- Left side of a robot's shoulder fork: it supports the swinging arm opposite its drive and lets the cables in.
- Datum: arm axis and the fork's middle plane; this side is −x, y back, z up.
- Turret: joint face x = −71.5; M6 threads at y = −14 and 49, z = −135 and −120; cable window 40 × 25 mm centred at (20, −129); ledge under this side at z = −150.
- Arm: barrel of 78.5 mm radius, face at x = −70, turning. Its ball bearing has a 110 mm bore and lies from x = −62 to −46; a seal's wear ring, 110 bore and 8 wide, sits outside it.
- Fits on the drive side can put the bearing 0.13 mm off.
- A cable guard sweeping 97 mm diameter turns inside the bearing, out to x = −74.
- Outer cover: gasket face x = −92, nine M3.
- Harness clip: one M4 screw at (22, −80), seat x = −90.
- Load: 160 N of arm weight; in hard base swings at most 2.2 kN fore and aft, shared with the drive's bearing.
- Grinding dust, spray. 600 yearly.

This is a curved shell with a bearing hub, so I cast it in sand from A356-T6 and paint it. Joint face, hub and cable way are milled in one set-up, which keeps the hub square to the joint. The pocket's walls, its posts and the cable window have 1° of draft, because straight ones would tear the sand as the pattern is drawn. That is 0.2 mm over the pocket's 10.5 mm depth, and leaves the window 0.4 mm a side smaller at the joint than the turret's.

The hub is 110 mm outside and bored 102 mm, leaving a 4 mm wall and over 2 mm round the guard. Both ends of the bore have 2 mm chamfers where cables pass.

There are no dowels. The 6.6 mm holes let the cheek float 0.3 mm each way on its M6 bolts, more than the 0.13 mm error, so the bearing centres it before tightening. The inner ring may slide 0.5 mm.

The price is grip. Four bolts at about 9 kN hold 4 × 9,000 × 0.15 × 0.032 = 173 N m by friction. The full 2.2 kN, 127.5 mm above them, would ask 280 N m. The drive's bearing takes part of that, but how much has to be shown by a slip test.

The model, in FreeCAD:

```python
"""Support cheek. The origin is on the floor, on the turret's turning axis; the brief's arm axis lies at y = -30, z = 380."""

import math
import FreeCAD as App
import Part
from FreeCAD import Vector


def ring(pcd, count, start=0, about=(0, 0)):
    """Evenly spaced points on a pitch circle."""
    turns = [math.radians(start + 360 * k / count) for k in range(count)]
    return [(about[0] + pcd / 2 * math.cos(t), about[1] + pcd / 2 * math.sin(t)) for t in turns]


def corners(width, height, about=(0, 0)):
    return [(about[0] + i * width / 2, about[1] + j * height / 2) for i, j in ((-1, -1), (1, -1), (1, 1), (-1, 1))]


def shifted(points, to, angle=0):
    """Points turned about their origin, which then goes to another place."""
    c, s = math.cos(math.radians(angle)), math.sin(math.radians(angle))
    return [(to[0] + u * c - v * s, to[1] + u * s + v * c) for u, v in points]


SHOULDER = (-30, 380)  # J2, the arm axis: y from the turret's turning axis, z from the floor
DRAFT = 1  # degrees, on the casting's outside and in its pocket
SLOPE = math.tan(math.radians(DRAFT))
LEAD_IN = 0.5  # chamfer on seats and spigots
FIT = 0.04  # comes off the hub's diameter, so that the bearing slides on
FLOAT = 0.5  # a support bearing's inner ring may slide so far
PITCH = {3: 0.5, 4: 0.7}
CLEAR = {6: 6.6}
BEARING = {"J2": (110, 140, 16)}  # 61822
BEARING_INSET = {"J2": 8}  # a support bearing lies so far from the joint's gap, behind its seal
TURRET_R, TURRET_UNDER, TURRET_FLOOR, TURRET_SPLIT = 120, 219, 270, 230
BARREL_R, BARREL_HALF = 78.5, 70
CHEEK_IN, CHEEK_SEAM, CHEEK_OUT = 71.5, 92, 120.5
CHEEK_CROWN = (146, 107)  # the cheeks' chamfers lie on one spheroid about J2: half length, radius
TURRET_NECK = [(TURRET_UNDER, 0, TURRET_R, TURRET_R), (240, 0, TURRET_R, TURRET_R), (260, -2, TURRET_R, 117), (280, -9, 120.5, 110), (300, -18, 122, 101), (320, -25, 127, 96)]
SADDLE_BROW, SADDLE_FALL = (72, 30), 35  # the saddle is the turret's floor between the cheeks, which falls fore and aft to its round skirt: y and radius of the brow; degrees
TURRET_RIM = 8


def on_saddle(side, down, radius):
    """A circle that touches the saddle's front (-1) or rear (1) slope, this far down from its brow; a negative radius lies above it."""
    (y, z), = shifted([(down, -radius)], (SADDLE_BROW[0], TURRET_FLOOR), -SADDLE_FALL)
    return side * y, z, radius


SADDLE_FEET = [on_saddle(side, 100, 10) for side in (-1, 1)]
CHEEK_OUTLINE = [*SADDLE_FEET, on_saddle(1, -23, -40), (78, 326, -42), (*SHOULDER, BARREL_R), (-119, 302, -38), on_saddle(-1, 35, -44)]
CHEEK_BOLTS = corners(63, 15, (-12.5, 252.5))
CHEEK_BORE, CHEEK_BELL = 102, 2  # the cable way through the hub, and its chamfers
CHEEK_WINDOW, CHEEK_WEB, CHEEK_RIM = (-10, 251, 40, 25), 80, 7
CHEEK_ROOM = [(-48, 246, 8), (22, 246, 8), (70, 324, -41), (*SHOULDER, BARREL_R - CHEEK_RIM), (-104, 292, -42)]
SHOULDER_SCREWS = ring(149, 8, 0, SHOULDER)[:5] + [(-73, 318), (32.5, 318), (-61, 262), (35, 262)]
CHEEK_CLIP = (-90, -8, 300)
X = Vector(1, 0, 0)


def belted(circles, x, inset=0):
    """The outline of a belt that runs anticlockwise round these circles."""
    circles = [(Vector(x, u, v), r - inset) for u, v, r in circles]
    normals = [math.atan2((b - a).z, (b - a).y) - math.acos((r - s) / (b - a).Length) for (a, r), (b, s) in zip(circles, circles[1:] + circles[:1])]
    bends = []
    for (centre, r), on, off in zip(circles, normals[-1:] + normals[:-1], normals):
        sweep = (off - on) % math.tau if r > 0 else -((on - off) % math.tau)
        bends.append([centre + Vector(0, math.cos(on + k * sweep), math.sin(on + k * sweep)) * r for k in (0, 0.5, 1)])
    edges = []
    for bend, onward in zip(bends, bends[1:] + bends[:1]):
        edges.append(Part.Arc(*bend).toShape())
        edges.append(Part.LineSegment(bend[2], onward[0]).toShape())
    return Part.Wire(edges)


def pad(circles, start, end, inset=0):
    """A belt's outline extruded along X from start to end, with draft."""
    return Part.makeLoft([belted(circles, start, inset), belted(circles, end, inset + abs(end - start) * SLOPE)], True, True)


def rods(d, start, end, points):
    """Round holes along X."""
    return [Part.makeCylinder(d / 2, abs(end - start), Vector(min(start, end), y, z), X) for y, z in points]


RUN_OUT = 2.5  # pitches that a tap drill goes past the thread


def taps(d, top, floor, points):
    """Threaded holes and their tap drills."""
    core = round(d - PITCH[d], 1)
    return [rods(d, top, floor, points), rods(core, top, floor + RUN_OUT * PITCH[d], points)]


CHEEK_FLOOR = -CHEEK_WEB - 1.5
J2_BEARING_FLOOR = BEARING_INSET["J2"] + BEARING["J2"][2] - BARREL_HALF


def shoulder_half():
    """The right half of the fork on its disc, before the saddle is cut. One rounded rim runs from the skirt's front over the cheek to its back."""
    half, radius = CHEEK_CROWN
    crown = [(SHOULDER[1] + v, SHOULDER[0], u * half / radius, u) for angle in range(-20, 70, 10) for u, v in ring(2 * radius, 1, angle)]
    sections = []
    for z, y, width, depth in TURRET_NECK + crown:
        centre = Vector(0, y, z)
        ellipse = Part.Ellipse(centre, width, depth).toShape()
        sections.append(Part.Wire(ellipse.rotated(centre, Vector(0, 0, 1), 180)))
    skin = Part.makeLoft(sections, True, False, False, 8)
    skin = skin.common(pad(CHEEK_OUTLINE, 0, CHEEK_OUT, -CHEEK_IN * SLOPE))
    flank = max([f for f in skin.Faces if isinstance(f.Surface, Part.BSplineSurface)], key=lambda f: f.Area)
    rim = [e for e in flank.Edges if 1 < e.CenterOfMass.x < CHEEK_OUT - 1 and e.CenterOfMass.z > TURRET_SPLIT]
    return skin.makeFillet(TURRET_RIM, rim)


def support_cheek_skin():
    r, tip = (BEARING["J2"][0] - FIT) / 2, J2_BEARING_FLOOR
    skin = shoulder_half().mirror(Vector(0, 0, 0), X)

    under = TURRET_SPLIT + 0.5
    section = [(-CHEEK_IN, under), (-CHEEK_SEAM, under + (CHEEK_SEAM - CHEEK_IN) * SLOPE), (-CHEEK_SEAM, 500), (-CHEEK_IN, 500)]
    points = [Vector(x, -200, z) for x, z in section]
    slab = Part.Face(Part.makePolygon(points + points[:1])).extrude(Vector(0, 400, 0))
    skin = skin.common(slab)

    section = [(0, -CHEEK_IN), (r + 3, -CHEEK_IN), (r + 3, -BARREL_HALF - FLOAT), (r, -BARREL_HALF - FLOAT), (r, tip - LEAD_IN), (r - LEAD_IN, tip), (0, tip)]
    points = [Vector(x, SHOULDER[0] + u, SHOULDER[1]) for u, x in section]
    hub = Part.Face(Part.makePolygon(points + points[:1])).revolve(Vector(0, *SHOULDER), X, 360)
    return skin.fuse(hub).removeSplitter()


def support_cheek_room():
    y, z, width, height = CHEEK_WINDOW
    room = pad(CHEEK_ROOM, -CHEEK_SEAM - 5, CHEEK_FLOOR)
    room = room.makeFillet(2, [e for e in room.Edges if e.CenterOfMass.x > CHEEK_FLOOR - 0.01])
    for d, top, posts in ((8, -CHEEK_SEAM - 5, SHOULDER_SCREWS[5:]), (12, CHEEK_CLIP[0], [CHEEK_CLIP[1:]])):
        for post in posts:  # drafted, so wider toward the pocket's floor
            height_x = -CHEEK_IN - top
            room = room.cut(Part.makeCone(d / 2 + height_x * SLOPE, d / 2, height_x, Vector(-CHEEK_IN, *post), -X))
    window = pad([(*p, 8) for p in corners(width - 16, height - 16, (y, z))], -CHEEK_SEAM, -CHEEK_IN + 5)
    return room.fuse(window).removeSplitter()


piece = support_cheek_skin().cut(support_cheek_room())

bore = CHEEK_BORE / 2
cuts = [
    rods(12, CHEEK_FLOOR - 2, -CHEEK_WEB, CHEEK_BOLTS),  # bolt heads; clears the fillet round the pocket's floor too
    rods(CLEAR[6], -CHEEK_WEB, 3 - CHEEK_IN, CHEEK_BOLTS),  # 0.3 of float each way: its bearing centres the cheek before it is tightened
    *taps(3, -CHEEK_SEAM, 8 - CHEEK_SEAM, SHOULDER_SCREWS),  # cover
    *taps(4, CHEEK_CLIP[0], CHEEK_CLIP[0] + 10, [CHEEK_CLIP[1:]]),  # harness clip
    rods(CHEEK_BORE, J2_BEARING_FLOOR, -CHEEK_WEB - 3, [SHOULDER]),  # cable way
    [Part.makeCone(bore, bore + CHEEK_BELL, CHEEK_BELL, Vector(J2_BEARING_FLOOR - CHEEK_BELL, *SHOULDER), X)],
    [Part.makeCone(bore + CHEEK_BELL, bore, CHEEK_BELL, Vector(CHEEK_FLOOR, *SHOULDER), X)],
]
for tools in cuts:
    for tool in tools:
        piece = piece.cut(tool)

result = piece.removeSplitter()
Part.show(result)
```
